- Job: hold a drone's upper shell down, and seat a lid that opens without tools and keeps rain out.
- Datum: middle of the nose, y aft, z up. Shell and lid are both 1 mm thick and form one curved surface.
- Lid: y = 9 to 302, 142 wide in front, about 110 at the rear.
- The lid hooks in at the front by a tongue, whose upper face lies 2.9 below the lid's inner face.
- It carries four magnets, 8 × 3, at about (±57, 73) and (±50, 204).
- Sealing tape: 3 wide, 1.5 thick when free.
- Four blocks with M3 threads, tops at z = 38, at (±49, 54) and (±49, 233).
- A motor mount 38 wide starts at y = 303. Its top, at z = 52 in front, has a cut-out in the middle, 24.6 wide and reaching back to y = 321.3, for a finger well.
- A battery 69 wide passes through, between y = 63 and 199.
- Suction on the lid: up to 22 N. Made: 200 a year.

Ledge, lugs, magnet pockets and a finger well all follow a double-curved surface, so I print them as one piece in PA12.

The ledge is 1.9 mm thick. It reaches 5.5 mm under the shell for glue and 8 mm under the lid. Its lower face is 2.0 mm below the skin, which leaves the tongue 0.9 mm to hook in. A groove lets the lid squeeze the tape from 1.5 to 1.1 mm.

Four lugs, 2.5 mm thick, stand on the threaded blocks, with 3.8 mm holes that forgive a glued shell. Each magnet pocket is deep enough for a second magnet under the lid's own, and its coned mouth leads the lid in. Without the tongue's help, each rear pair has to hold about 6.4 N of the suction. The squeezed tape pushes the lid up too: foam that takes 5 kPa to squeeze this far gives 12.5 N over its 2500 mm², or 3.8 N more on each rear pair, 10.2 N in all. A stiffer tape adds more, so it has to be a soft one. The pockets still leave the battery free passage.

At the rear a well, 22 mm wide and with its floor at z = 38, lets a fingertip get under the lid's edge. It also collects rain. Tape that stopped 2 mm short of the well on each side would let that rain into the pod, over a bare front wall 1.2 mm below the lid. So the ledge goes round the well's front and sides too, 5 mm wide: 1 mm of edge, the 3 mm groove and 1 mm behind it. The tape runs round the well in that groove without a break. A full well would still run over at the seam between frame and motor mount, which is 0.2 to 0.5 mm wide, so the seam gets a bead of silicone once the shell is screwed down.

CAD program (build123d, mm):

```python
"""Hatch frame."""

import functools
import math
from bisect import bisect
from build123d import *

PLY = 3
PLAY, PRINT_PLAY = 0.2, 0.3  # of glued slots and seats: cut, and printed
BOND = 0.03  # film of glue between the lid and its magnets
ROOT_X = 100  # joint between centre section and wing
TIP_X = 759  # joint between wing and winglet
LE_ROOT, LE_SWEEP = 27, 30
HINGE_X, HINGE_Y, HINGE_Z, HINGE_SWEEP = 172, 447, 8, 19  # inner end of the elevon's hinge
HINGE_T = 12
ELEVON_CHORD, TE_T = 54, 2
TOP_SLOPE = 5  # of the flat rear of the reflexed section
FLAT = 40  # the section is flat from this far ahead of the hinge
DROOP = 6  # of the tip's leading edge: the washout
NOSE_POLE = {1: (19, 11), -1: (-16, -8)}  # upper and lower skin, at root and tip: fullness of the nose
CREST_POLE = {1: (54, 23), -1: (-23, -11)}  # and of the crest
CREST_AT, SHOULDER_AT = 0.22, 0.62  # along the curved part of the chord
POD_HALF, POD_L, NOSE_X = 216, 405, 84
POD_EDGE = ((88, 216), (121, 189), (157, 170), (197, 157), (262, 143), (337, 130), (392, 120), (420, 110))
POD_FOOT = {1: ((20, 126), (94, 126), (170, 121), (235, 111), (288, 96), (352, 72), (420, 46)),
            -1: ((20, 126), (170, 122), (300, 114), (420, 96))}
POD_RIDGE = {1: ((0, 84), (82, 85), (164, 82), (248, 73), (311, 62), (362, 50), (420, 34)),
             -1: ((0, 84), (82, 96), (300, 94), (420, 76))}
LID_EDGE = ((0, 71), (81, 70), (163, 67), (242, 62), (310, 54))
HUMP = (0, 28, 34, 54, 3)  # poles of the spine's height above the wing
CROWN = 2.5
CUFF, CUFF_W = 14, 7  # the pod's leading edge stands ahead of the wing's
POD_GAP = 0.6
LINING = 1.1
BELLY_Z, BELLY_FLAT = -27, (0.2, 0.9)  # inside of the keel, and its flat share of the chord
LID_Y, LID_R, LID_GAP = (9, 302), 6, 0.5
FINGER_W, FINGER_Y, FINGER_Z = 22, (292, 320), 38  # the well from which a fingertip lifts the lid's rear edge
SEAL, SEAL_T = (1, 4), 1.5  # from and to, inside the lid's edge and round the finger well, and its free thickness, which the lid squeezes
LEDGE_IN, LEDGE_OUT, LEDGE_T = 8, 6, 1.9  # hatch frame
FINGER_RIM = 5  # width of the ledge round the finger well, where it carries the tape
MAGNET_D, MAGNET_H, MAGNET_LEAD = 8, 3, 2.6
MAGNETS = ((57, 8), (50, 15))  # x, and the row of the pod
BULKHEAD_Y = (60, 224, 343)
BULKHEAD_TOP = ((38, 86), (38, 80), (26, 56))  # height and half width
BLOCK = 12
M3_CLEAR = 3.4
LUG_X, LUG_Z, LUG_T = 49, BULKHEAD_TOP[0][0], 2.5
SHELL_SCREW_Y = (BULKHEAD_Y[0] - BLOCK / 2, BULKHEAD_Y[1] + PLY + BLOCK / 2)
PYLON_Y = (303, 402)
PYLON_W = 38
PYLON_TOP = (52, 46.5)


def cos(degrees):
    return math.cos(math.radians(degrees))


def tan(degrees):
    return math.tan(math.radians(degrees))


def bezier(poles, t):
    while len(poles) > 1:
        poles = [a * (1 - t) + b * t for a, b in zip(poles, poles[1:])]
    return poles[0]


def through(rows, s, column=1):
    """The value at s of a smooth curve through the rows, which never overshoots them."""
    at, values = [r[0] for r in rows], [r[column] for r in rows]
    rates = [(v - u) / (b - a) for a, b, u, v in zip(at, at[1:], values, values[1:])]
    slopes = [rates[0], *(2 * p * q / (p + q) if p * q > 0 else 0 for p, q in zip(rates, rates[1:])), rates[-1]]
    if s <= at[0] or s >= at[-1]:
        return values[0 if s <= at[0] else -1]
    k = bisect(at, s) - 1
    step = at[k + 1] - at[k]
    return bezier([values[k], values[k] + slopes[k] * step / 3, values[k + 1] - slopes[k + 1] * step / 3, values[k + 1]], (s - at[k]) / step)


def prism(sketch, low=-100, high=150):
    return Solid.extrude(sketch.face().translate((0, 0, low)), (0, 0, high - low))


BOTTOM_RISE = (HINGE_T - TE_T) / ELEVON_CHORD - tan(TOP_SLOPE)


def leading_edge(x):
    return LE_ROOT + (x - ROOT_X) * tan(LE_SWEEP)


def hinge_line(x):
    return HINGE_Y + (x - HINGE_X) * tan(HINGE_SWEEP)


def rear_height(p, skin):
    """Height of the flat rear of the section over the hinge, p behind it."""
    return -p * tan(TOP_SLOPE) if skin > 0 else p * BOTTOM_RISE - HINGE_T


def rear_point(x, p, skin):
    return Vector(x, hinge_line(x) + p / cos(HINGE_SWEEP), HINGE_Z + rear_height(p, skin))


def wing_poles(x, skin, inset=0):
    """Of the section at x, from the nose to where the flat begins; inset lies under the wing's surface."""
    share = (x - ROOT_X) / (TIP_X - ROOT_X)
    nose = Vector(x, leading_edge(x), -DROOP * (x - POD_HALF) / (TIP_X - POD_HALF))
    end = rear_point(x, -FLAT, skin)
    chord = end.Y - nose.Y
    aft, sunk = Vector(0, inset / cos(LE_SWEEP), 0), Vector(0, 0, -skin * inset)
    return [nose + aft, nose + Vector(0, 0, bezier(NOSE_POLE[skin], share)) + aft + sunk, Vector(x, nose.Y + CREST_AT * chord, bezier(CREST_POLE[skin], share)) + sunk,
            rear_point(x, -FLAT - (1 - SHOULDER_AT) * chord * cos(HINGE_SWEEP), skin) + sunk, end + sunk]


def wing_point(x, t, skin, inset=0):
    """t runs from 0 at the leading edge to 1 where the flat begins, and on along the flat."""
    poles = wing_poles(x, skin, inset)
    return bezier(poles, t) if t <= 1 else poles[4] + (poles[4] - poles[3]) * (4 * (t - 1))


POD_ROWS, POD_PAST = 24, 15
POD_BLENDS = ((0.05, 0.3), (0.4, 0.05), (0.1, 0.16), (0.26, 0.13))  # how far each corner's round runs outward and inward


def pod_point(x, u, skin, cuff=CUFF):
    """On the wing's skin, at the share u of the pod's length; the cuff draws it forward at the leading edge."""
    poles = wing_poles(x, skin)
    reach = 1 + (POD_L + POD_PAST - poles[4].Y) / (4 * (poles[4].Y - poles[3].Y))
    fade = max(0, 1 - (u / 0.45) ** 2) ** 2
    return wing_point(x, u * reach, skin) - Vector(0, cuff * fade, poles[0].Z * fade)


def on_line(line, u, skin, inside=0, cuff=CUFF):
    x = line[0][1]
    for _ in range(14):
        x = through(line, pod_point(x, u, skin, cuff).Y) - inside
    return pod_point(x, u, skin, cuff)


def keel_depth(u, wing_z):
    front, rear = BELLY_FLAT
    depth = BELLY_Z + POD_GAP
    if u < front:
        return depth * (1 - (1 - u / front) ** 2.5)
    ramp = max(0, (u - rear) / (1 - rear))
    return depth + (wing_z - 1 - depth) * ramp ** 2 * (3 - 2 * ramp)


@functools.cache
def pod_corners(u, skin):
    """Half a cross-section, from the middle outward: crown, ridge, foot of the shoulder, cuff, rim, and the wing beyond."""
    nose = pod_point(NOSE_X, u, skin)
    z = nose.Z + bezier(HUMP, u) if skin > 0 else keel_depth(u, nose.Z)
    crown = CROWN * 4 * u * (1 - u) if skin > 0 else 0
    rim = on_line(POD_EDGE, u, skin, 2, 0)
    return [Vector(0, nose.Y, z + crown), Vector(through(POD_RIDGE[skin], nose.Y), nose.Y, z), on_line(POD_FOOT[skin], u, skin),
            pod_point(rim.X - CUFF_W, u, skin), rim, pod_point(POD_HALF + POD_PAST, u, skin, 0)]


def pod_row(u, skin, lift):
    """A cross-section, lift outside the shell's inner face, with its corners rounded."""
    whole = lambda v: [Vector(-p.X, p.Y, p.Z) for p in pod_corners(v, skin)[:0:-1]] + pod_corners(v, skin)
    points, ahead = whole(u), whole(u + 1e-4)
    corners = []
    for k, p in enumerate(points):
        normals = [(b - a).cross(ahead[k] - p).normalized() * skin for a, b in zip(points[max(k - 1, 0):k + 1], points[max(k - 1, 0) + 1:k + 2])]
        q = p + (normals[0] + normals[-1]) * ((lift + POD_GAP) / (1 + normals[0].dot(normals[-1])))
        corners.append(Vector(q.X if len(normals) > 1 else p.X, POD_L + POD_PAST if u == 1 else q.Y, 0 if u == 0 else q.Z))
    blends = [*POD_BLENDS, (0.6, 0.6), *(b[::-1] for b in POD_BLENDS[::-1])]
    edges, start = [], corners[0]
    for before, corner, after, (back, on) in zip(corners, corners[1:], corners[2:], blends):
        a, b = corner + (before - corner) * back, corner + (after - corner) * on
        edges += [Edge.make_line(start, a), Edge.make_bezier(a, corner, b)]
        start = b
    return edges + [Edge.make_line(start, corners[-1])]


@functools.cache
def pod_layer(skin, low, high):
    """What lies between two distances outside the inner face of the shell or the belly."""
    wires = []
    for k in range(POD_ROWS + 1):
        outer, inner = (pod_row(k / POD_ROWS, skin, lift) for lift in (high, low))
        wires.append(Wire([*outer, Edge.make_line(outer[-1] @ 1, inner[-1] @ 1), *inner[::-1], Edge.make_line(inner[0] @ 0, outer[0] @ 0)]))
    return Solid.make_loft(wires)


def lid_plan(grow=0):
    front, rear = LID_Y[0] - grow, LID_Y[1] + grow
    edge = [(through(LID_EDGE, y) + grow, y) for y in (front, (front + rear) / 2, rear)]
    with BuildSketch() as plan:
        with BuildLine():
            for side in (1, -1):
                ThreePointArc(*[(side * x, y) for x, y in edge])
            for x, y in (edge[0], edge[-1]):
                Line((-x, y), (x, y))
        make_face()
        fillet(plan.vertices(), max(LID_R + grow, 3))
    return plan.sketch


def finger_plan(grow=0):
    with BuildSketch() as plan:
        with Locations((0, sum(FINGER_Y) / 2)):
            RectangleRounded(FINGER_W + 2 * grow, FINGER_Y[1] - FINGER_Y[0] + 2 * grow, 7 + grow)
    return plan.sketch


def make_lid_seal():
    with BuildPart() as seal:
        add(pod_layer(1, -LINING, SEAL_T - LINING))
        outer, inner = (lid_plan(-edge) - finger_plan(edge) for edge in SEAL)  # a closed ring, which passes in front of the well
        add(prism(outer - inner), mode=Mode.INTERSECT)
    return seal.part


def magnet_seats():
    """Places on the lid's inner face, z pointing up through the lid."""
    def on_row(x, u):
        row = pod_row(u, 1, 0)
        a, b = row[len(row) // 2 + 1] @ 0, row[len(row) // 2 + 1] @ 1
        return a + (b - a) * ((x - a.X) / (b.X - a.X))

    seats = []
    for x, k in MAGNETS:
        at = on_row(x, k / POD_ROWS)
        out = (on_row(x + 1, k / POD_ROWS) - at).cross(on_row(x, k / POD_ROWS + 1e-3) - at)
        seats += [Plane((side * at.X, at.Y, at.Z), z_dir=(side * out.X, out.Y, out.Z)).location * Pos(0, 0, -BOND) for side in (-1, 1)]
    return seats


with BuildPart() as lugs:
    for y in SHELL_SCREW_Y:
        edge = through(LID_EDGE, y) - 1
        with BuildSketch(Plane.XZ.offset(-y)):
            Polygon((LUG_X - BLOCK / 2, LUG_Z), (edge, LUG_Z), (edge, 68), (edge - LUG_T, 68), (edge - LUG_T, LUG_Z + LUG_T), (LUG_X - BLOCK / 2, LUG_Z + LUG_T), align=None)
        extrude(amount=BLOCK / 2, both=True)
        with Locations((LUG_X, y)):
            Hole(M3_CLEAR / 2 + PLAY)
    mirror(about=Plane.YZ)
    for seat in magnet_seats():
        with Locations(seat * Pos(0, 0, -1)):
            Cylinder(MAGNET_D / 2 + 4, 2 * MAGNET_H + 0.2, align=(Align.CENTER, Align.CENTER, Align.MAX))
    add(prism(finger_plan(1), FINGER_Z - 1, 60))
    add(pod_layer(1, -1.2, 25), mode=Mode.SUBTRACT)
with BuildPart() as frame:
    add(pod_layer(1, -LEDGE_T - 0.1, -0.1))
    add(prism(lid_plan(LEDGE_OUT), 6), mode=Mode.INTERSECT)
    add(prism(lid_plan(-LEDGE_IN) - finger_plan(FINGER_RIM)), mode=Mode.SUBTRACT)
    with Locations((0, PYLON_Y[0] - PLAY, 0)):
        Box(PYLON_W + 2 * LID_GAP, 20, 100, align=(Align.CENTER, Align.MIN, Align.MIN), mode=Mode.SUBTRACT)
    add(lugs.part)
    add(prism(finger_plan(1), FINGER_Z, PYLON_TOP[0] - 1) & Solid.make_box(50, 50, 60, Plane((-25, PYLON_Y[0], 0))))
    add(prism(finger_plan(), FINGER_Z, 60), mode=Mode.SUBTRACT)
    add(make_lid_seal(), mode=Mode.SUBTRACT)
    for seat in magnet_seats():
        with Locations(seat * Pos(0, 0, 0.3)):
            Cone(MAGNET_D / 2 + 0.4, MAGNET_D / 2 + 0.4 + MAGNET_LEAD, MAGNET_H + 0.4, align=(Align.CENTER, Align.CENTER, Align.MAX), mode=Mode.SUBTRACT)  # leads the lid's magnet in
            Cylinder((MAGNET_D + PRINT_PLAY) / 2, 2 * MAGNET_H + 0.3, align=(Align.CENTER, Align.CENTER, Align.MAX), mode=Mode.SUBTRACT)

result = frame.part
```
